Customers bolt their optics to this part, the 60 x 60 mm top of a piezo-driven stage; 150 a year, for dry laboratories. Heights count from the flexure plate below, and the top face is at 7 mm. It is carried only by a moving carriage in that plate, with M3 threads at x -16.5 and -8.5, y -25 and 10.5 mm from the centre; the plate's frame stands still while the table moves ±0.05 mm along y, with stops at ±0.1 mm. The top offers four M4 threads 25 mm from the centre on the axes and eight M3 at the corners and mid-sides of a 32 mm square, and customers' screws enter up to 5 mm and must never reach the plate. The payload is 2 kg anywhere on the top, and someone may lean on it. Four M4 heads at the corners of a 50 mm square need access from above.

Only the carriage may be touched, so the table stands on two pads, 14 x 6 mm and 0.1 mm high, round its four screws. Everywhere else it clears the plate by 0.1 mm. A 2 kg load at the far edge, 38 mm from the nearer screws, bends the table by about 3 µm if its full width works, and tilt in the leaves adds roughly 10 µm, so it stays free. A person leaning on it closes the gap, and the fixed frame takes the force.

Aluminium 6061 gives that stiffness at about 60 g, and it mills quickly. The finish is brown anodising.

All twelve customer threads are blind: 5 mm of thread, drilled 5.9 mm for M3 and 6.1 mm for M4. At least 0.8 mm of floor is left, so no screw can press on the flexure. That holds only if the holes are finished flat with an end mill, at these full depths: the point of an ordinary 3.3 mm drill is 1.0 mm long and would break through under the M4 threads. The threads are milled too, as the 1.1 mm below an M4 thread is only 1.6 pitches, too short for an ordinary tap's lead.

The carriage screws sit in counterbores 4.2 mm deep, with their heads 1.2 mm under the surface. Corner notches of 9 mm open the way to the mounting screws.

CAD program (build123d, mm):

```python
"""Fine table. Its twelve threads are blind, and a screw may enter 5 mm."""

import math
from build123d import *

def square(half):
    return [(-half, -half), (half, -half), (half, half), (-half, half)]


SIDE = 60
HALF = SIDE / 2
EDGE_BREAK = 0.3
THREAD_BREAK = 0.2
PITCH = {2: 0.4, 2.5: 0.45, 3: 0.5, 4: 0.7, 6: 1}
CLEAR = {2: 2.4, 2.5: 2.9, 3: 3.4, 4: 4.5}
FINE_H = 23
FINE_BASE_T = 7
BODY_T = 9
BODY_TOP = FINE_BASE_T + BODY_T
FINE_TABLE_T = FINE_H - BODY_TOP
NOTCH, NOTCH_R = 9, 4
TABLE_M4 = [(25, 0), (0, 25), (-25, 0), (0, -25)]
TABLE_M3 = [(x, y) for x in (-16, 0, 16) for y in (-16, 0, 16) if x or y]
CARRIAGE_XS, CARRIAGE_YS = (-16.5, -8.5), (-25, 10.5)
CARRIAGE_SCREWS = [(x, y) for y in CARRIAGE_YS for x in CARRIAGE_XS]
TABLE_CBORE, TABLE_CBORE_DEPTH = 6.2, 4.2
TABLE_THREAD, TABLE_DRILLED = 5, {3: 5.9, 4: 6.1}  # blind, so that no screw reaches the flexure
PAD_W, PAD_H = 6, 0.1  # the table stands on two pads; the frame, just under it, stops it if it is leant on
DOWN = (0, 0, -1)
ON_FLOOR = (Align.CENTER, Align.CENTER, Align.MIN)


def level(spots, z):
    return [(x, y, z) for x, y in spots]


def holes(mouths, into, d, depth, lead_in=0.0):
    """Plain holes from their mouths along a direction, with a chamfer at the mouth."""
    with Locations(*[Plane(origin=p, z_dir=into) for p in mouths]):
        Cylinder(d / 2, depth, align=ON_FLOOR, mode=Mode.SUBTRACT)
        if lead_in:
            Cone(d / 2 + lead_in, d / 2, lead_in, align=ON_FLOOR, mode=Mode.SUBTRACT)


def blind_threads(mouths, into, d, depth, drilled=None, lead_in=0.0):
    """Blind tapped holes, as a rule drilled three pitches deeper than the thread."""
    holes(mouths, into, d, depth, lead_in)
    holes(mouths, into, round(d - PITCH[d], 1), drilled or depth + 3 * PITCH[d])


def slots(paths, width):
    with BuildSketch() as sketch:
        for path in paths:
            for (x0, y0), (x1, y1) in zip(path, path[1:]):
                with Locations(((x0 + x1) / 2, (y0 + y1) / 2)):
                    SlotCenterToCenter(math.hypot(x1 - x0, y1 - y0), width, rotation=math.degrees(math.atan2(y1 - y0, x1 - x0)))
    return sketch.sketch


def notched_outline():
    """The square with its corners cut away over the mounting screws."""
    with BuildSketch() as sketch:
        Rectangle(SIDE, SIDE)
        with Locations(*square(HALF)):
            RectangleRounded(2 * NOTCH, 2 * NOTCH, NOTCH_R, mode=Mode.SUBTRACT)
    return sketch.sketch


PADS = [[(x, y) for x in CARRIAGE_XS] for y in CARRIAGE_YS]

with BuildPart() as table:
    extrude(Pos(0, 0, PAD_H) * notched_outline(), FINE_TABLE_T - PAD_H)
    levels = table.edges().group_by(Axis.Z)
    chamfer(levels[0] + levels[-1], EDGE_BREAK)
    extrude(slots(PADS, PAD_W), PAD_H)
    for d, spots in ((4, TABLE_M4), (3, TABLE_M3)):
        blind_threads(level(spots, FINE_TABLE_T), DOWN, d, TABLE_THREAD, TABLE_DRILLED[d], THREAD_BREAK)
    holes(level(CARRIAGE_SCREWS, FINE_TABLE_T), DOWN, CLEAR[3], FINE_TABLE_T)
    holes(level(CARRIAGE_SCREWS, FINE_TABLE_T), DOWN, TABLE_CBORE, TABLE_CBORE_DEPTH)

result = table.part
```
